- Closes a grease-packed gear case and holds the front bearings of two gear shafts.
- Datum: the joint face, and the lowest of three axes, at (0, 0); sizes are (across, up).
- Case rim: 270 mm wide, top at 303 mm with R35 corners, bottom R135 about (0, −5).
- Ten M8 threads: (±61, −105.7), (±122, 0), (±122, 122), (±122, 244), (±84, 288). Two 8 mm dowels stand 8 mm out at (−122, 61) and (122, 183).
- (0, 0): a 30 mm screw passes; its cap has a 44 mm spigot and four M6 bolts on 72 mm.
- (0, 122): bearing 47 × 14 mm, from −1 to 13 mm; cap bolts, four M6 on 62 mm.
- (0, 244): bearing 35 × 11 mm, from 1 to 12 mm; cap bolts, four M6 on 52 mm.
- A switch takes M4 screws at (58.5, 115.6) and (53, 96.4).
- Gear load: about 0.6 kN. 40 a year.

The gears mesh properly only if the two bearings sit 122 mm apart and in line with the case. So all three bores and the dowel holes are milled in one plate.

At 40 a year flat S235 plate needs no pattern, and the part has no shape that calls for a casting. It is 15 mm thick: the wider bearing then sits 13 mm deep in it, and the cap bolts get threads right through.

One dowel fits a round hole. The other stands in a slot that points at the first, so a small error in their spacing cannot jam the cover. Both holes are blind, and grease cannot leak out along the pins.

The outline follows the case's rim. The ten screw heads are sunk 10 mm, which leaves 5 mm of plate under them and puts them 2 mm below the front. The bores have 0.5 mm chamfers to lead bearings and cap in. The switch's two M4 threads are blind as well.

The model, in FreeCAD:

```python
"""Gear cover. Dowelled to the case, on sealant; the gears are packed with grease."""

import math
import FreeCAD as App
import Part
from FreeCAD import Vector

PITCH = {2.5: 0.45, 3: 0.5, 4: 0.7, 5: 0.8, 6: 1, 8: 1.25, 10: 1.5, 12: 1.75, 16: 2, 20: 2.5}
CLEAR = {3: 3.4, 4: 4.5, 5: 5.5, 6: 6.6, 8: 9, 10: 11, 12: 13.5, 16: 17.5, 20: 22}
PIN_FREE = 0.03
EDGE = 0.5  # cut edges that a hand meets are broken so much before painting
DOWEL_SLOT = 2  # the second dowel of a pair stands in a slot along their line
SWITCH_THREAD_L = 10
SWITCH_HOLES = 20
SWITCH_ROLLER_FREE = 31
SWITCH_SCREWS = (SWITCH_HOLES, 2, 0)
GEAR_COVER_T = 15
GEAR_W = 270
GEAR_TOP = 303
GEAR_DROP = 5
GEAR_CORNER = 35
GEAR_SINK_D, GEAR_SINK_L = 15, 10
MODULE = 2
Z_MOTOR = 22
Z_FIRST = 100
Z_LAY = 18
Z_OUTPUT = 104
LAY_H = MODULE * (Z_LAY + Z_OUTPUT) / 2
MOTOR_H = LAY_H + MODULE * (Z_MOTOR + Z_FIRST) / 2
GEAR_SCREW_R = 122
GEAR_SCREWS = [(side * t, h) for side in (-1, 1) for t, h in [(GEAR_SCREW_R / 2, -GEAR_SCREW_R * math.sin(math.pi / 3)), (GEAR_SCREW_R, 0), (GEAR_SCREW_R, LAY_H), (GEAR_SCREW_R, MOTOR_H), (84, 288)]]
GEAR_DOWELS = [(-GEAR_SCREW_R, LAY_H / 2), (GEAR_SCREW_R, 1.5 * LAY_H)]
GEAR_DOWEL_D = 8
GEAR_DOWEL_OUT = 9
LAY_BEARING, PINION_BEARING = (20, 47, 14), (15, 35, 11)  # 6204 and 6202
PINION_CAP_BOLTS = (52, 4, 0)
LAY_CAP_BOLTS = (62, 4, 0)
ROD_CAP_BOLTS = (72, 4, 0)
ROD_CAP_SPIGOT_D = 44
COVER_BORES = [(0, ROD_CAP_SPIGOT_D, ROD_CAP_BOLTS), (LAY_H, LAY_BEARING[1], LAY_CAP_BOLTS), (MOTOR_H, PINION_BEARING[1], PINION_CAP_BOLTS)]  # height, bore, the cap's bolts
CAM_R = 27
INTERLOCK_ANGLE = -16
INTERLOCK_BLOCK_H = 32


def turn(point, angle, about=(0, 0)):
    """A point turned by an angle, and counted from another."""
    c, s = math.cos(math.radians(angle)), math.sin(math.radians(angle))
    return (about[0] + point[0] * c - point[1] * s, about[1] + point[0] * s + point[1] * c)


def circle_of(pattern):
    d, count, first = pattern
    return [turn((d / 2, 0), first + 360 * k / count) for k in range(count)]


INTERLOCK = App.Placement(Vector(0, LAY_H, GEAR_COVER_T + INTERLOCK_BLOCK_H), App.Rotation(Vector(0, 0, 1), INTERLOCK_ANGLE + 90)) * App.Placement(Vector(0, -CAM_R - SWITCH_ROLLER_FREE, 0), App.Rotation())  # on the gear cover
INTERLOCK_SCREWS = [tuple(INTERLOCK.multVec(Vector(x, y, 0)))[:2] for x, y in circle_of(SWITCH_SCREWS)]


def bore(shape, d, start, end, at=((0, 0),)):
    """Cylinders along z, cut from the shape."""
    return shape.cut([Part.makeCylinder(d / 2, abs(end - start), Vector(x, y, min(start, end))) for x, y in at])


def tapped(shape, d, start, end, at=((0, 0),)):
    """Blind threads, drilled three pitches deeper."""
    shape = bore(shape, d, start, end, at)
    return bore(shape, d - PITCH[d], start, end + math.copysign(3 * PITCH[d], end - start), at)


def eased_bore(shape, d, start, end, edge=EDGE, at=(0, 0)):
    """With a chamfer at both ends."""
    x, y = at
    corners = [(0, start), (d / 2 + edge, start), (d / 2, start + edge), (d / 2, end - edge), (d / 2 + edge, end), (0, end), (0, start)]
    section = Part.Face(Part.makePolygon([Vector(x + r, y, z) for r, z in corners]))
    return shape.cut(section.revolve(Vector(x, y, 0), Vector(0, 0, 1), 360))


def dowel_slot(d, place):
    r, c = (d + PIN_FREE) / 2, DOWEL_SLOT / 2
    slot = Part.Face(Part.Wire([
        Part.LineSegment(Vector(-c, -r, 0), Vector(c, -r, 0)).toShape(),
        Part.Arc(Vector(c, -r, 0), Vector(c + r, 0, 0), Vector(c, r, 0)).toShape(),
        Part.LineSegment(Vector(c, r, 0), Vector(-c, r, 0)).toShape(),
        Part.Arc(Vector(-c, r, 0), Vector(-c - r, 0, 0), Vector(-c, -r, 0)).toShape(),
    ]))
    return slot.transformed(place.toMatrix())


def gear_outline():
    half, r = GEAR_W / 2, GEAR_CORNER
    x, y = half - r, GEAR_TOP - r  # centre of the corner's round
    k = r * math.sqrt(0.5)
    return Part.Face(Part.Wire([
        Part.LineSegment(Vector(half, -GEAR_DROP, 0), Vector(half, y, 0)).toShape(),
        Part.Arc(Vector(half, y, 0), Vector(x + k, y + k, 0), Vector(x, GEAR_TOP, 0)).toShape(),
        Part.LineSegment(Vector(x, GEAR_TOP, 0), Vector(-x, GEAR_TOP, 0)).toShape(),
        Part.Arc(Vector(-x, GEAR_TOP, 0), Vector(-x - k, y + k, 0), Vector(-half, y, 0)).toShape(),
        Part.LineSegment(Vector(-half, y, 0), Vector(-half, -GEAR_DROP, 0)).toShape(),
        Part.Arc(Vector(-half, -GEAR_DROP, 0), Vector(0, -GEAR_DROP - half, 0), Vector(half, -GEAR_DROP, 0)).toShape(),
    ]))


def gear_cover_slot():
    first, second = [Vector(x, y, 0) for x, y in GEAR_DOWELS]
    return dowel_slot(GEAR_DOWEL_D, App.Placement(second, App.Rotation(Vector(1, 0, 0), second - first)))


cover = gear_outline().extrude(Vector(0, 0, GEAR_COVER_T))
cover = bore(cover, GEAR_SINK_D, GEAR_COVER_T - GEAR_SINK_L, GEAR_COVER_T, GEAR_SCREWS)
# both rims and the mouths of the sinks; the screw holes stay sharp below
rims = [e for e in cover.Edges if e.CenterOfMass.z < 0.01 or e.CenterOfMass.z > GEAR_COVER_T - 0.01]
cover = cover.makeChamfer(EDGE, rims)
cover = bore(cover, CLEAR[8], 0, GEAR_COVER_T, GEAR_SCREWS)
cover = bore(cover, GEAR_DOWEL_D + PIN_FREE, 0, GEAR_DOWEL_OUT, GEAR_DOWELS[:1])
cover = cover.cut(gear_cover_slot().extrude(Vector(0, 0, GEAR_DOWEL_OUT)))
cover = bore(cover, GEAR_DOWEL_D - 0.3, 0, GEAR_DOWEL_OUT + 1, GEAR_DOWELS)
for h, d, bolts in COVER_BORES:
    cover = eased_bore(cover, d, 0, GEAR_COVER_T, at=(0, h))
    cover = bore(cover, 6, 0, GEAR_COVER_T, [turn(p, 0, (0, h)) for p in circle_of(bolts)])
cover = tapped(cover, 4, GEAR_COVER_T, GEAR_COVER_T - SWITCH_THREAD_L, INTERLOCK_SCREWS)

result = cover
Part.show(result)
```
